This housing carries every other piece of a suction pool cleaner. Heights are from the floor, positions from its centre, angles from the rear, anticlockwise seen from above. A 6.35 mm axle crosses sideways at height 75 with a 71 mm wide rocker, which strikes a buffer at each end of the water chamber with up to 37 N. Each buffer has a flange 69.6 wide and 3.6 thick, its back 53.8 from centre. The hose swivel enters the top, at height 133: a 47.6 mm plug with two lugs 9 wide, 3 thick, out to radius 27, locked by a quarter turn. Brush rings screw on at radius 111.5, heights 25.1, 25.9, 25.1 (112.5, 171, 247.5°) and at radius 91.3, height 31 (54, 144, 216, 306°). Between the inner ring and the housing lies the 1.5 mm flange of a soft skirt, which hangs round a shroud at radius 85; two empty tuft holes in that ring take pegs at radius 100.7 (111.3, 248.7°). A slider 22° long moves 7.5° each way about the rear, between radii 109.5 and 114.5. Trapped air must escape. Pool water, full sun; 20,000 a year.

Sun and pool water point to ASA, and the volume to one moulding, cored from below with walls of 2.5 mm. A 254 mm disc rises as a shallow cone into the tower, so air runs inward; the ribs stop 4 mm short of the chamber and a slit behind each buffer lets the air through. But not all of it escapes: air beside the chamber must pass the chamber's corners, where the deck's underside is only 45.2 high, so about 9 cm³ stays there and in the hollow bosses. Its lift of 0.09 N takes a tenth of the 0.9 N that the cleaner weighs in water. A 2 mm hole must be added through each boss's outer wall, at height 60; the slide that cores the axle hole can form it, and less than 1 cm³ then stays.

The axle holes are cored, then reamed to 6.38 mm for a push fit by hand. A rib in one boss takes a keeper screw from below. Each buffer gets a T-slot with 0.6° of draft and two eyes for its barbs. At the top, two barbed tongues hold the swivel's lugs after their quarter turn, and ribs bar the wrong direction.

A 2.2 mm slot parts the rim from the deck over 212°. It widens to 5 mm for the slider, and the freed band can spring outward to let it snap in. Six teeth on the deck make its five notches.

CAD program (FreeCAD, mm):

```python
"""Body."""

import FreeCAD as App
import Part
from FreeCAD import Vector
from math import atan, cos, degrees, hypot, radians, sin, sqrt, tan

WALL = 2.5
DRAFT, CORE_DRAFT = 1.0, 0.6
PLAY = 0.2  # running clearance between mouldings
DISC_R = 127
RIM_LOW, RIM_TOP = 25, 36
RIM_EDGE = 2
STEP_FOOT, STEP_TOP = (100, RIM_TOP), (93.5, 40.5)  # radius, height
CROWN = [(60, 49), (25, 53.5)]
SLOT_R, SLOT_W, SLOT_HALF = 109.5, 2.2, 106  # inner edge, width, degrees to each side
GAP_W = 5  # the slot's width where the adjuster runs
TOWER = [
    (13, 39.6, 53.6, 4.5, 6),
    (28, 39.4, 53.2, 4.5, 6),
    (43, 39.2, 52.6, 4.5, 6),
    (58, 39.0, 51.7, 4.5, 6),
    (73, 38.7, 50.1, 4.5, 6),
    (88, 38.0, 47.4, 4.5, 6.5),
    (103, 36.6, 43.3, 4.5, 7.5),
    (118, 34.6, 38.3, 4.7, 11),
    (133, 32.2, 32.4, 5.5, 21),
]
TOWER_TOP = TOWER[-1][0]
SHOULDER, FOOT_BLEND = 2.5, 2.5
BOSS_W, BOSS_X = 14, 47.5
OUTLET_D = 48
LOCK_W, LOCK_R, LOCK_T = 9, 27, 3  # bayonet lugs
TONGUE_L, TONGUE_W, TONGUE_TIP = 11.5, 4, 1.2  # the bayonet's spring catches; tip and barb pass between a lug and the flange
TONGUE_BARB, TONGUE_BACK = 1, 50  # the barb's height, and the slope of its back in degrees
CHAMBER_LOW = 14
CHAMBER_X, CHAMBER_Y = 39.6, 56.2
POCKET_Y, POCKET_TOP = (50, 53.8), 46  # the slot that takes a bumper's flange
WINDOW_X, POCKET_X = 31, 35
WING_X, WING_Y = 36.7, 48.2  # the room for its wings, in front of the slot's lips
EYE_X, EYE_W, EYE_H, SILL_Z = 18, 7, 3.4, 16.5  # the eyes that a bumper's barbs spring into
VENT_W = 4
SHROUD_R, SHROUD_LOW = 85, 26
SEAT_R = 100
RIB_T, RIB_LOW, AIR_GAP = 1.4, 33, 4
RIB_ANGLES = (0, 35, 70, 110, 145, 180, 215, 250, 290, 325)
SCREW_PILOT = 2.3
POST_D = 6
RING_SCREW_L = 9.5
SCREW_ROOM = 1.1  # beyond the point: the longest screw of its tolerance doesn't bottom
AXLE_Z = 75
AXLE_HOLE = 6.38  # reamed for a push fit by hand
KEEPER_X = -42.3
KEEPER_Z = 64
SHELL_R = 33
OUTER_R = 120.5
OUTER_Z = 25.2
OUTER_DIP = 0.67
EAR_R = 111.5
EAR_ANGLES = (112.5, 171, 247.5)
EAR_LOW = 23.6
EAR_SEAT = 26
INNER_N, INNER_R, INNER_Z, INNER_LEAN = 80, 100, 22, 15
INNER_TOP = 31
LEDGE_R = 91.3
LEDGE_ANGLES = (54, 144, 216, 306)
LEDGE_T = 2.5
PEG_HOLES, PEG_D, PEG_DEPTH = (24, 55), 2.8, 3.4  # two empty tuft holes take pegs: the drive tufts can only lean rearward
SKIRT_T = 1.5
SEAT_Z = INNER_TOP + SKIRT_T
NOTCH, NOTCHES = 3.75, 5
SLIDER_HALF = 11
TOOTH_W, TOOTH_H, TOOTH_IN, TOOTH_OUT = 3.6, 2, 96.5, 101.3
FLANGE_R = 31.5
TRAVEL = NOTCH * (NOTCHES - 1) / 2
ORIGIN, X_AXIS, Z_AXIS = Vector(0, 0, 0), Vector(1, 0, 0), Vector(0, 0, 1)
OUTER_PLACE = App.Placement(ORIGIN, App.Rotation(X_AXIS, OUTER_DIP), Vector(0, OUTER_R, OUTER_Z))


def rear(r, angle, z=0):
    """The point at that radius and angle from the rear."""
    return Vector(r * sin(radians(angle)), -r * cos(radians(angle)), z)


def slope(run, angle=DRAFT):
    return run * tan(radians(angle))


def turned(shape, angle):
    return shape.rotated(ORIGIN, Z_AXIS, angle)


def outline(*points):
    """A closed outline on the XZ plane."""
    corners = [Vector(x, 0, z) for x, z in points]
    return Part.Face(Part.makePolygon(corners + corners[:1]))


def contour(*pieces):
    """A closed wire of single points and three-point arcs, joined by straight lines."""
    edges = []
    for piece, following in zip(pieces, pieces[1:] + pieces[:1]):
        if len(piece) == 3:
            edges.append(Part.Arc(*piece).toShape())
        if (piece[-1] - following[0]).Length > 1e-6:
            edges.append(Part.LineSegment(piece[-1], following[0]).toShape())
    return Part.Wire(edges)


def line_corner(before, at, after, radius):
    """Three points of the arc that rounds a corner between two lines."""
    u, v = (before - at).normalize(), (after - at).normalize()
    half = u.getAngle(v) / 2
    middle = (u + v).normalize()
    centre = at + middle * (radius / sin(half))
    return at + u * (radius / tan(half)), centre - middle * radius, at + v * (radius / tan(half))


def arc_corner(start, at, circle, radius):
    """Three points of the arc that rounds a corner between a line and the circle that it runs into, counterclockwise."""
    along = (at - start).normalize()
    inward = Vector(-along.y, along.x, 0)
    base = start + inward * radius
    reach = circle.Center - base
    centre = base + along * (reach.dot(along) + sqrt((circle.Radius - radius) ** 2 - reach.dot(inward) ** 2))
    outward = (centre - circle.Center).normalize()
    middle = (outward - inward).normalize()
    return centre - inward * radius, centre + middle * radius, centre + outward * radius


def block(width, length, height, angle=DRAFT, corner=0):
    """A drafted block, centred on the origin, that narrows towards its far end."""
    ends = []
    for z in (0, height):
        inset = slope(abs(z), angle)
        x, y = width / 2 - inset, length / 2 - inset
        r = corner - inset if corner else 0
        pieces = []
        for sx, sy, turn in ((1, 1, 0), (-1, 1, 90), (-1, -1, 180), (1, -1, 270)):
            centre = Vector(sx * (x - r), sy * (y - r), z)
            if corner:
                pieces.append([centre + Vector(r * cos(radians(turn + a)), r * sin(radians(turn + a)), 0) for a in (0, 45, 90)])
            else:
                pieces.append([centre])
        ends.append(contour(*pieces))
    return Part.makeLoft(ends, True, True)


def slot(length, width):
    """A slot with round ends, along Y."""
    r = width / 2
    h = length / 2 - r
    return Part.Face(contour(
        (Vector(r, h, 0), Vector(0, h + r, 0), Vector(-r, h, 0)),
        (Vector(-r, -h, 0), Vector(0, -h - r, 0), Vector(r, -h, 0)),
    ))


def meeting_edges(joined, first, second):
    """The edges along which the skins of two joined shapes meet."""
    skins = [Part.makeCompound(shape.Shells) for shape in (first, second)]
    edges = []
    for e in joined.Edges:
        middle = Part.Vertex(e.valueAt((e.FirstParameter + e.LastParameter) / 2))
        if all(middle.distToShape(skin)[0] < 0.01 for skin in skins):
            edges.append(e)
    return edges


def disc(wall=0.0, low=RIM_LOW):
    """All that lies under the deck's top, or a wall's thickness under it."""
    corner = Vector(DISC_R - wall - slope(RIM_TOP - RIM_LOW), RIM_TOP - wall, 0)
    foot, top = [Vector(r - wall / 4, z - wall, 0) for r, z in (STEP_FOOT, STEP_TOP)]
    crown = [Vector(r, z - wall, 0) for r, z in CROWN]
    edge = Vector(DISC_R - wall + slope(RIM_LOW - low), low, 0)
    top_round = arc_corner(foot, top, Part.Circle(top, *crown), 4)
    section = Part.Face(contour(
        (Vector(0, crown[1].y, 0),),
        (Vector(0, low, 0),),
        (edge,),
        line_corner(edge, corner, foot, max(RIM_EDGE - wall, 0.5)),
        line_corner(corner, foot, top, 3),
        top_round,
        (top_round[2], crown[0], crown[1]),
    ))
    return section.rotated(ORIGIN, X_AXIS, 90).revolve(ORIGIN, Z_AXIS, 360)


def tower_section(z, half_w, half_l, bow, corner, wall=0.0):
    """Flat sides, bowed ends and round corners; the wall is measured level, so it grows where the ends lean in."""
    w, l = half_w - wall, half_l - wall * (1.08 if z > AXLE_Z else 1)
    end = Part.Circle(Vector(w, l - bow, 0), Vector(0, l, 0), Vector(-w, l - bow, 0))
    right = arc_corner(Vector(w, bow - l, 0), Vector(w, l - bow, 0), end, corner - wall)
    left = [Vector(-p.x, p.y, 0) for p in right[::-1]]
    half = [right, (right[2], Vector(0, l, 0), left[0]), left]
    pieces = [[p * s for p in piece] for s in (1, -1) for piece in half]
    return contour(*pieces).translated(Vector(0, 0, z))


def tower_room(wall):
    """The water's way up the tower, open below."""
    room = Part.makeLoft([tower_section(*row, wall) for row in TOWER], True, False, False, 8)
    return room.common(Part.makeBox(200, 200, TOWER_TOP - wall, Vector(-100, -100, 0)))


def side_boss():
    start = TOWER[-1][1]
    foot, r = BOSS_W / 2 + slope(AXLE_Z - RIM_TOP), BOSS_W / 2
    section = Part.Face(contour(
        (Vector(start, -foot, RIM_TOP),),
        (Vector(start, foot, RIM_TOP),),
        (Vector(start, r, AXLE_Z), Vector(start, 0, AXLE_Z + r), Vector(start, -r, AXLE_Z)),
    ))
    boss = section.extrude(Vector(BOSS_W + 5, 0, 0))
    low, high = RIM_TOP - 5, AXLE_Z + BOSS_W
    inside = outline((0, low), (BOSS_X + slope(AXLE_Z - low), low), (BOSS_X + slope(AXLE_Z - high), high), (0, high))
    boss = boss.common(inside.translated(Vector(0, -BOSS_W, 0)).extrude(Vector(0, 2 * BOSS_W, 0)))
    face = max(boss.Faces, key=lambda f: f.CenterOfMass.x)
    return boss.makeFillet(2, sorted(face.Edges, key=lambda e: e.CenterOfMass.z)[1:])


def ear_spots(z):
    """The middle of each of the outer ring's ears, at that height on the ring."""
    return [OUTER_PLACE.multVec(rear(EAR_R, angle, z)) for angle in EAR_ANGLES]


def ledge_spots(z):
    return [rear(LEDGE_R, angle, z) for angle in LEDGE_ANGLES]


def peg_spots(z):
    lean = Vector(0, slope(INNER_TOP - PEG_DEPTH / 2 - INNER_Z, INNER_LEAN), 0)
    return [rear(INNER_R, 360 * (k + 0.5) / INNER_N, z) + lean for k in PEG_HOLES]


def ring_screws():
    """Where each screw's head bears: three for the outer ring, then four for the inner one."""
    return ear_spots(EAR_LOW) + ledge_spots(INNER_TOP - LEDGE_T)


def underside():
    """Chamber, ribs, skirt shroud, ring seat, screw posts and pegs: all hang from the deck."""
    top = CROWN[1][1]
    rib = outline((-RIB_T / 2, RIB_LOW), (RIB_T / 2, RIB_LOW), (RIB_T / 2 + 0.2, top), (-RIB_T / 2 - 0.2, top))
    rib = rib.translated(Vector(0, -CHAMBER_X, 0)).extrude(Vector(0, CHAMBER_X - SHROUD_R + 1, 0))
    shroud = outline((SHROUD_R - 1.6, SHROUD_LOW), (SHROUD_R - 0.3, SHROUD_LOW), (SHROUD_R + 0.1, top), (SHROUD_R - 2, top))
    part = shroud.revolve(ORIGIN, Z_AXIS, 360).fuse([turned(rib, angle) for angle in RIB_ANGLES])
    # The ribs stop short of the chamber and the shroud has two gaps, so that the air under the deck can reach the vents
    for gap in (
        block(2 * (CHAMBER_X + AIR_GAP), 2 * (CHAMBER_Y + AIR_GAP), top - SHROUD_LOW, DRAFT, 6 + AIR_GAP),
        block(2 * SEAT_R, AIR_GAP, top - SHROUD_LOW),
    ):
        part = part.cut(gap.translated(Vector(0, 0, SHROUD_LOW)))
    chamber = block(2 * CHAMBER_X, 2 * CHAMBER_Y, CHAMBER_LOW - top, CORE_DRAFT, 6).translated(Vector(0, 0, top))
    seat = outline((SEAT_R - 0.8, SEAT_Z), (SEAT_R + 0.8, SEAT_Z), (SEAT_R + 1.1, top), (SEAT_R - 1.1, top))
    posts = []
    for spots, d, axis in (
        (ear_spots(EAR_SEAT), POST_D, OUTER_PLACE.Rotation.multVec(Z_AXIS)),
        (ledge_spots(INNER_TOP), POST_D, Z_AXIS),
        (peg_spots(INNER_TOP - PEG_DEPTH), PEG_D, Z_AXIS),
    ):
        posts += [Part.makeCone(d / 2, d / 2 + slope(top), top, spot, axis) for spot in spots]
    part = part.fuse([chamber, seat.revolve(ORIGIN, Z_AXIS, 360)] + posts)
    return part.common(disc(WALL / 2, 0))


def axle_hole(side):
    """The hole through one boss, with a lead-in."""
    start, face = BOSS_X - 13, BOSS_X + 0.5
    r = AXLE_HOLE / 2
    mouth = r + 1
    hole = outline((side * start, 0), (side * start, r), (side * (face - mouth + r), r), (side * face, mouth), (side * face, 0))
    return hole.revolve(ORIGIN, X_AXIS, 360).translated(Vector(0, 0, AXLE_Z))


def bumper_section(z, front, back, inset=0.0):
    """The outline of a bumper's slot: wings, neck and flange."""
    half = [(WING_X - inset, front), (WING_X - inset, WING_Y - inset), (WINDOW_X - inset, WING_Y - inset), (WINDOW_X - inset, POCKET_Y[0] + inset), (POCKET_X - inset, POCKET_Y[0] + inset), (POCKET_X - inset, back)]
    points = [Vector(-x, y, z) for x, y in half[::-1]] + [Vector(x, y, z) for x, y in half]
    return Part.makePolygon(points + points[:1])


def bumper_eyes():
    """The two eyes in the chamber's front wall."""
    eye = block(EYE_W, EYE_H, CHAMBER_Y + 2 - POCKET_Y[1]).rotated(ORIGIN, X_AXIS, 90)
    return [eye.translated(Vector(s * EYE_X, CHAMBER_Y + 1, SILL_Z + EYE_H / 2)) for s in (1, -1)]


def bayonet():
    """What is added and what is cut for one lug, which turns clockwise from its notch, under a barbed tongue and up to a rib."""
    ceiling, seat, r = TOWER_TOP - WALL, LOCK_W / 2 + PLAY, OUTLET_D / 2
    # The rib's other end stands beside the second notch, so that the lugs can't be turned the wrong way
    ends = []
    for z in (ceiling + 1, ceiling - LOCK_T):
        inset = slope(ceiling + 1 - z)
        x, y = seat + inset, seat + 0.5 + inset
        outer, inner = [
            [Vector(sqrt(q * q - y * y), y, z), Vector(q * cos(radians(45)), q * sin(radians(45)), z), Vector(x, sqrt(q * q - x * x), z)]
            for q in (LOCK_R - 0.3 - inset, r + 0.4 + inset)
        ]
        ends.append(contour(outer, inner[::-1]))
    rib = Part.makeLoft(ends, True, True)
    # Each tongue is a spring of 9 N/mm: it takes about 1.7 N m to turn the swivel back past both barbs, while its ball joint slips at 0.8 under the hose's pull of 40 N
    low = ceiling - TONGUE_BARB
    barb = outline((-seat, ceiling + 0.5), (-seat, ceiling), (-seat - slope(TONGUE_BARB, 90 - TONGUE_BACK), low), (-seat - 1.4, low), (-seat - 4.4, ceiling), (-seat - 4.4, ceiling + 0.5))
    # The barb runs into the relief, which trims it flush with the tongue
    barb = barb.extrude(Vector(0, FLANGE_R, 0)).common(Part.makeCylinder(r + TONGUE_W + 0.5, TOWER_TOP))
    relief = Part.makeCylinder(r + TONGUE_W + 1, TOWER_TOP + 1 - low, Vector(0, 0, low))
    relief = relief.common(Part.makeBox(TONGUE_L + 1, FLANGE_R, TOWER_TOP + 2, Vector(-seat - TONGUE_L, 0, 0)))
    tongue = outline((-seat, low), (-seat, ceiling + TONGUE_TIP), (-seat - TONGUE_L, TOWER_TOP), (-seat - TONGUE_L, low))
    tongue = tongue.extrude(Vector(0, FLANGE_R, 0)).common(Part.makeCylinder(r + TONGUE_W, TOWER_TOP + 1))
    return [rib, barb], relief.cut(tongue)


def arc_slot(inner, outer, half, ends):
    """An opening along the deck's edge, to each side of the rear, with rounded corners."""
    face = Part.Face(contour(
        [rear(inner, a, RIM_TOP - WALL - 1) for a in (-half, 0, half)],
        [rear(outer, a, RIM_TOP - WALL - 1) for a in (half, 0, -half)],
    ))
    opening = face.extrude(Vector(0, 0, 2 * (WALL + 1)))
    upright = [e for e in opening.Edges if e.BoundBox.ZLength > WALL]
    upright.sort(key=lambda e: hypot(e.CenterOfMass.x, e.CenterOfMass.y))
    return opening.makeFillet(1, upright[-ends:])


def make_body():
    # Skin: disc, tower and the two axle bosses
    deck = disc()
    tower = Part.makeLoft([tower_section(*row) for row in TOWER[2:]], True, False, False, 8)
    body = deck.fuse(tower)
    body = body.makeFillet(FOOT_BLEND, meeting_edges(body, deck, tower))
    body = body.makeFillet(SHOULDER, [e for e in body.Edges if e.CenterOfMass.z > TOWER_TOP - 0.01])
    boss = side_boss()
    bosses = [boss, turned(boss, 180)]
    skin = body
    body = skin.fuse(bosses)
    body = body.makeFillet(1.2, meeting_edges(body, skin, Part.makeCompound(bosses)))
    # Hollowed from below
    body = body.cut(disc(WALL, RIM_LOW - 1))
    body = body.fuse(underside())
    body = body.cut(tower_room(WALL))
    # A T-slot for a bumper in each end of the chamber
    sections = []
    for z in (CHAMBER_LOW, POCKET_TOP):
        d = slope(z - CHAMBER_LOW, CORE_DRAFT)
        sections.append(bumper_section(z, SHELL_R, POCKET_Y[1] - d, d))
    pocket = Part.makeLoft(sections, True, True)
    for turn in (0, 180):
        body = body.cut(turned(pocket, turn))
    body = body.cut([turned(eye, turn) for turn in (0, 180) for eye in bumper_eyes()])
    # A vent slit behind each bumper, which covers all but its top
    vent = block(VENT_W + 1, 2 * CHAMBER_Y + 2, POCKET_TOP + 1 - CHAMBER_LOW)
    body = body.cut(vent.translated(Vector(0, 0, CHAMBER_LOW)))
    body = body.cut([Part.makeCylinder(SCREW_PILOT / 2, RING_SCREW_L + SCREW_ROOM, spot) for spot in ring_screws()])
    # The bosses are cored out; a rib in the left one takes the keeper screw
    roof = AXLE_Z - AXLE_HOLE / 2 - WALL
    core = block(7.2, BOSS_W - 4, roof - CHAMBER_LOW, CORE_DRAFT, 2)
    body = body.cut([core.translated(Vector(x, 0, CHAMBER_LOW)) for x in (KEEPER_X, -KEEPER_X)])
    body = body.fuse(block(7.2, POST_D, KEEPER_Z - roof).translated(Vector(KEEPER_X, 0, roof)))
    body = body.cut(Part.makeCylinder(SCREW_PILOT / 2, AXLE_Z - KEEPER_Z, Vector(KEEPER_X, 0, KEEPER_Z - 1)))
    body = body.cut([axle_hole(side) for side in (1, -1)])
    # The outlet, with the swivel's bayonet
    catch, relief = bayonet()
    body = body.fuse([turned(piece, a) for a in (0, 180) for piece in catch])
    body = body.cut([turned(relief, a) for a in (0, 180)])
    low = Vector(0, 0, TOWER_TOP - WALL - TONGUE_BARB)
    notches = Part.makeCylinder(LOCK_R + 0.5, WALL + 2, low)
    notches = notches.common(Part.makeBox(2 * FLANGE_R, LOCK_W + 1, TOWER_TOP + 5, Vector(-FLANGE_R, -(LOCK_W + 1) / 2, 0)))
    body = body.cut(Part.makeCylinder(OUTLET_D / 2, WALL + 2, low))
    body = body.cut(notches)
    # The slot that parts the rear of the rim from the deck, wider where the adjuster runs
    body = body.cut(arc_slot(SLOT_R, SLOT_R + SLOT_W, SLOT_HALF, 4))
    body = body.cut(arc_slot(SLOT_R + SLOT_W / 2, SLOT_R + GAP_W, SLIDER_HALF + TRAVEL + 0.03, 2))
    # Six teeth with five notches between them, and a tick for each notch
    tooth = slot(TOOTH_OUT - TOOTH_IN, TOOTH_W).translated(Vector(0, -(TOOTH_IN + TOOTH_OUT) / 2, RIM_TOP - 0.5))
    tooth = tooth.extrude(Vector(0, 0, TOOTH_H + 0.5))
    tooth = tooth.makeFillet(1, [e for e in tooth.Edges if e.CenterOfMass.z > RIM_TOP + TOOTH_H - 0.01])
    body = body.fuse([turned(tooth, NOTCH * (k - NOTCHES / 2)) for k in range(NOTCHES + 1)])
    tick = slot(5, 1.2).translated(Vector(0, 0, -0.5)).extrude(Vector(0, 0, 1))
    tick = tick.rotated(ORIGIN, X_AXIS, degrees(atan(0.28))).translated(Vector(0, -89, 41.7))
    body = body.cut([turned(tick, NOTCH * k - TRAVEL) for k in range(NOTCHES)])
    return body.removeSplitter()


result = make_body()
Part.show(result)
```
